Design the housing over a robot's wet mop roller. Datum: floor under the body's middle, y left.

- Roller: 44 mm diameter, axis x -93, z 22, y -191 to -16. End pieces close the hood at y -194.5 and -15; the outer one snaps off. Its rear corner is swept back by 39 degrees, from x -111.4 where it meets the hood, and its two catches hook in at x -106 and -74, y -177.5.
- Bay: x -124.2 to -46.5. Ribs in it at y -105 and -25 leave x -123.2 to -54.4 for the hood, and take the roller's drag. A slider above, underside z 65, guides the hood in 7.7 mm sleeves at (-89, -119) and (-89, -53). A yoke screws on there at z 73.75 and lifts it 9 mm.
- A 6 mm spring presses down at (-99.6, -100).
- Scraper, top face z 32.5, screwed at (-60.5, -183), (-63, -163), (-62.5, -103), (-62.5, -50). Only the first two can be reached from above.
- Nozzle bar under the roof, which closes its channels: welded on, and screwed at (-109, -163) and (-109, -45), z 49.6.
- Rubber caps for 10.4 mm holes cover the screws at (-63, -163) and (-109, -163).
- Tray clips, 8 mm wide, in front at y -135 and -72, z 35.5. The tray's tabs, 6 mm wide and 1.3 mm thick, lie flush in the front wall at y -145 and -62, up to z 38.5.
- Hoses: clean, 3 mm bore, (-84, -37); dirty, 4 mm outside, (-66, -37).

Jammed roller: 27 N drag. 300,000 yearly.

Height is the tightest limit. With 9 mm of lift under a slider at z 65, the hood may not pass z 56, so its top is at 55.5. The roof is 2.5 mm thick, which leaves 9 mm over the roller for the nozzle bar.

I mould it in PC-ABS as a channel 67.6 mm wide, open at both ends and below, so the core draws downward. The front wall stops just above the scraper, where the tray takes over.

Two posts of 7.6 mm rise from the roof to z 73.75. They guide the hood in its sleeves and carry the yoke, so lifting and guiding share the same features. A small stud centres the spring.

When the roller jams, the thickened foot of the rear wall leans on the bay's ribs at about z 23. The 27 N at the floor then leaves 27 × 23 / 45 = 14 N at the sleeves. Even on one post alone that is 14 × 13 = 182 N mm at its foot, or 4 MPa, about a tenth of what PC-ABS bears. The rear wall works harder: the ribs push on its foot with 27 + 14 = 41 N, 30 mm below the roof. Spread over some 60 mm of the wall's length, that is 41 × 30 / (60 × 2.5² / 6) = 20 MPa where it meets the roof, still less than half of what PC-ABS bears.

The outer scraper screws and the nozzle screws go down through wells in the roof; the two inner scraper screws enter from below. A nipple takes the clean hose, and a 3.8 mm hole grips the dirty one. Ribs under the roof hold the outer end piece's catches. One front slide forms the tray's windows.

The part in FreeCAD (millimetres):

```python
"""Mop hood."""

from math import radians, sin, tan

import FreeCAD as App
import Part
from FreeCAD import Vector

WALL = 2.5
DRAFT = 0.6
SLOPE = tan(radians(DRAFT))
PILOT = 2.5
CLEAR = 3.2
ROLLER_X = -93
HOOD_X, HOOD_TOP, HOOD_LOW, HOOD_Y, HOOD_RIBS = (-122.3, -54.7), 55.5, 20, (-194.5, -15), 19
COVER_Y = -199
FACET = (-113, 39)
TRAY_Z = (10.5, 31)
SCRAPER_T = 1.5
TRAY_CLIPS = (-135, -72)
CLIP_X = (-59, -57.5)
CLIP_Z = 35.5
TRAY_TABS, TAB_T = (TRAY_CLIPS[0] - 10, TRAY_CLIPS[1] + 10), 1.3
SCRAPER_SCREWS, NOZZLE_SCREWS, CAP_D = [(-60.5, -183), (-63, -163), (-62.5, -103), (-62.5, -50)], [(-109, -163), (-109, -45)], 10.4
NOZZLE_X = -84
NOZZLE_EAR_Z = 49.6
HOSE_Y = -37
SUCTION_X = -66
HOOKS = (-106, -74)
CATCH_Y = HOOD_Y[0] + 17
CATCH = 1.3
SLIDER_Y = -86
LIFT_X, LIFT_POSTS, LIFT_POST_TOP = -89, 33, 73.75
PRESS_SPRING_AT = (-99.6, SLIDER_Y - 14)  # outboard of the cam that lifts the yoke, so that the hood rises level on its posts
HOSE_D = 4
NIPPLE_D, NIPPLE_BORE, NIPPLE_L = 3.6, 2, 4.5  # for hose 3 x 4


def block(x0, x1, y0, y1, z0, z1):
    """A box between its faces."""
    return Part.makeBox(x1 - x0, y1 - y0, z1 - z0, Vector(x0, y0, z0))


def disc(d, centre, start, end, draft=DRAFT):
    """A round solid from start to end along z, narrowing on the way."""
    r, h = d / 2, abs(end - start)
    base, way = Vector(centre[0], centre[1], start), Vector(0, 0, 1 if end > start else -1)
    if draft:
        return Part.makeCone(r, r - h * tan(radians(draft)), h, base, way)
    return Part.makeCylinder(r, h, base, way)


def outline(*corners):
    """A polygon; a third number at a corner rounds it."""
    points = [Vector(c[0], c[1], 0) for c in corners]
    edges, first, last = [], None, None
    for k, corner in enumerate(corners):
        p = start = end = points[k]
        if len(corner) > 2:
            r = corner[2]
            a = (points[k - 1] - p).normalize()
            b = (points[(k + 1) % len(points)] - p).normalize()
            half = a.getAngle(b) / 2
            start, end = p + a * (r / tan(half)), p + b * (r / tan(half))
            middle = p + (a + b).normalize() * (r / sin(half) - r)
        if last is None:
            first = start
        else:
            edges.append(Part.LineSegment(last, start).toShape())
        if len(corner) > 2:
            edges.append(Part.Arc(start, middle, end).toShape())
        last = end
    edges.append(Part.LineSegment(last, first).toShape())
    return Part.Face(Part.Wire(edges))


def along_y(face, start, end):
    """An outline drawn from start to end along Y; its coordinates are x, z."""
    upright = face.rotated(Vector(0, 0, 0), Vector(1, 0, 0), 90)
    return upright.translated(Vector(0, start, 0)).extrude(Vector(0, end - start, 0))


def web(a, x, w, start, end):
    """A web of width w from point a to a round end about x, narrowing downwards from start to end."""
    h = start - end
    top, low = w / 2, w / 2 - h * SLOPE
    section = Part.makePolygon([
        Vector(a[0], a[1] - low, end),
        Vector(a[0], a[1] + low, end),
        Vector(a[0], a[1] + top, start),
        Vector(a[0], a[1] - top, start),
        Vector(a[0], a[1] - low, end),
    ])
    straight = Part.Face(section).extrude(Vector(x - a[0], 0, 0))
    tip = Part.makeCone(low, top, h, Vector(x, a[1], end), Vector(0, 0, 1), 180)
    return [straight, tip.rotated(Vector(x, a[1], end), Vector(0, 0, 1), -90)]


def holes(d, centres, start, end):
    """Cored holes with their mouths at start; deep ones are drafted."""
    return [disc(d, centre, start, end, DRAFT if abs(end - start) > 3 else 0) for centre in centres]


LIFT_POST_AT = [(LIFT_X, SLIDER_Y + s * LIFT_POSTS) for s in (-1, 1)]


def facet(inset=0):
    """What lies inside the end cover's face, whose rear corner is swept back to follow the body."""
    x, angle = FACET
    corner = (x + inset * tan(radians(angle / 2)), COVER_Y + inset)
    face = outline((*corner, 12 - inset), (-30, corner[1]), (-30, 0), (-150, 0), (-150, corner[1] + (corner[0] + 150) * tan(radians(angle))))
    return face.translated(Vector(0, 0, -20)).extrude(Vector(0, 0, 100))


def hood_outline(grow=0):
    x0, x1 = HOOD_X[0] - grow, HOOD_X[1] + grow
    lean = (HOOD_TOP + grow - HOOD_LOW) * SLOPE
    return outline((x0, HOOD_LOW), (x1, HOOD_LOW), (x1 - lean, HOOD_TOP + grow, 4.5 + grow), (x0 + lean, HOOD_TOP + grow, 4.5 + grow))


def clip_windows():
    """In the hood's front wall: windows for the tray's clips, and recesses for its tabs."""
    windows = [block(CLIP_X[1] - 0.1, HOOD_X[1] + 1, y - 4.4, y + 4.4, CLIP_Z, CLIP_Z + 3.5) for y in TRAY_CLIPS]
    recesses = [block(HOOD_X[1] - 0.15 - TAB_T, HOOD_X[1] + 1, y - 3.3, y + 3.3, TRAY_Z[1], CLIP_Z + 3.5) for y in TRAY_TABS]
    return windows + recesses


(x0, x1), (y0, y1), roof = HOOD_X, HOOD_Y, HOOD_TOP - WALL
capped = [SCRAPER_SCREWS[1], NOZZLE_SCREWS[0]]
skirt = outline((x0 - 0.6, HOOD_LOW), (x0 + 1, HOOD_LOW), (x0 + 1, HOOD_LOW + 7.6), (x0 - 0.5, HOOD_LOW + 6.5))
hood = along_y(hood_outline(), y0, y1).fuse(along_y(skirt, y0, y1))
hood = hood.cut([along_y(hood_outline(-WALL), y0, y1), block(ROLLER_X, 0, y0, y1, 0, TRAY_Z[1] + SCRAPER_T + 0.2)])
hood = hood.common(facet(y0 - COVER_Y)).removeSplitter()

# ribs along the top, which stop at the caps; a finger's recess in the rear wall
pitch = (x1 - x0 - 10) / (HOOD_RIBS - 1)
grooves = Part.makeCompound([
    block(x0 + 5 + k * pitch - 0.45, x0 + 5 + k * pitch + 0.45, y0 - 1, -95, HOOD_TOP - 0.3, HOOD_TOP + 1)
    for k in range(HOOD_RIBS)
])
sx, sy = PRESS_SPRING_AT
spring_land = block(sx - 4, sx + 4, sy - 4, sy + 8, HOOD_TOP - 0.3, HOOD_TOP + 1)
grooves = grooves.cut([disc(10, LIFT_POST_AT[0], HOOD_TOP + 1, HOOD_TOP - 0.3, 0), spring_land])
cuts = list(grooves.Solids)
for dx, low in ((3.7, 0.35), (2.6, 0.8), (1.6, 1.6)):  # finer ribs over the rear shoulder
    cuts.append(block(x0 + dx - 0.2, x0 + dx + 0.4, y0 - 1, -95, HOOD_TOP - low, HOOD_TOP + 1))
finger = outline((x0 - 1, 29), (x0 + 1.2, 31), (x0 + 1.5, HOOD_TOP + 1), (x0 - 1, HOOD_TOP + 1))
cuts.append(along_y(finger, -184, -170))
hood = hood.cut(cuts).removeSplitter()

# wells for the screws of the scraper and the nozzle bar
pads, cuts = [], []
for centres, bottom in ((SCRAPER_SCREWS[:2], TRAY_Z[1] + SCRAPER_T), (NOZZLE_SCREWS, NOZZLE_EAR_Z)):
    for centre in centres:
        d = CAP_D if centre in capped or centre[1] > y0 / 2 else 7
        pads.append(disc(d + 3.2, centre, roof + 1, bottom))
        cuts += holes(d, [centre], HOOD_TOP, bottom + 2)
    cuts += holes(CLEAR, centres, bottom, bottom + 2)
hood = hood.fuse(pads).removeSplitter().cut(cuts).removeSplitter()

# the scraper's inner screws lie under the body, so they go in from below
inner, bottom = SCRAPER_SCREWS[2:], TRAY_Z[1] + SCRAPER_T
pads = []
for centre in inner:
    pads.append(disc(7, centre, roof + 1, bottom))
    pads += web(centre, x1 - 2, 1.8, roof + 1, bottom)
cuts = holes(PILOT, inner, bottom, bottom + 8) + holes(3.6, inner, HOOD_TOP, bottom + 10)
hood = hood.fuse(pads).removeSplitter().cut(cuts).removeSplitter()

# catches for the tray and the end cover, guide posts, the spring's seat, ways for the hoses
hood = hood.cut(clip_windows())
pads = [block(x - 4, x + 4, CATCH_Y - 3, CATCH_Y, roof - CATCH, roof) for x in HOOKS]
pads += [disc(7.6, centre, HOOD_TOP, LIFT_POST_TOP) for centre in LIFT_POST_AT]
pads.append(disc(4, PRESS_SPRING_AT, HOOD_TOP, HOOD_TOP + 2, 0))
pads.append(disc(NIPPLE_D, (NOZZLE_X, HOSE_Y), HOOD_TOP, HOOD_TOP + NIPPLE_L))
cuts = holes(PILOT, LIFT_POST_AT, LIFT_POST_TOP, HOOD_TOP)
cuts += holes(NIPPLE_BORE, [(NOZZLE_X, HOSE_Y)], roof, HOOD_TOP + NIPPLE_L)
cuts += holes(HOSE_D - 0.2, [(SUCTION_X, HOSE_Y)], roof, HOOD_TOP)  # grips the dirty water hose
hood = hood.fuse(pads).removeSplitter().cut(cuts).removeSplitter()

result = hood
Part.show(result)
```
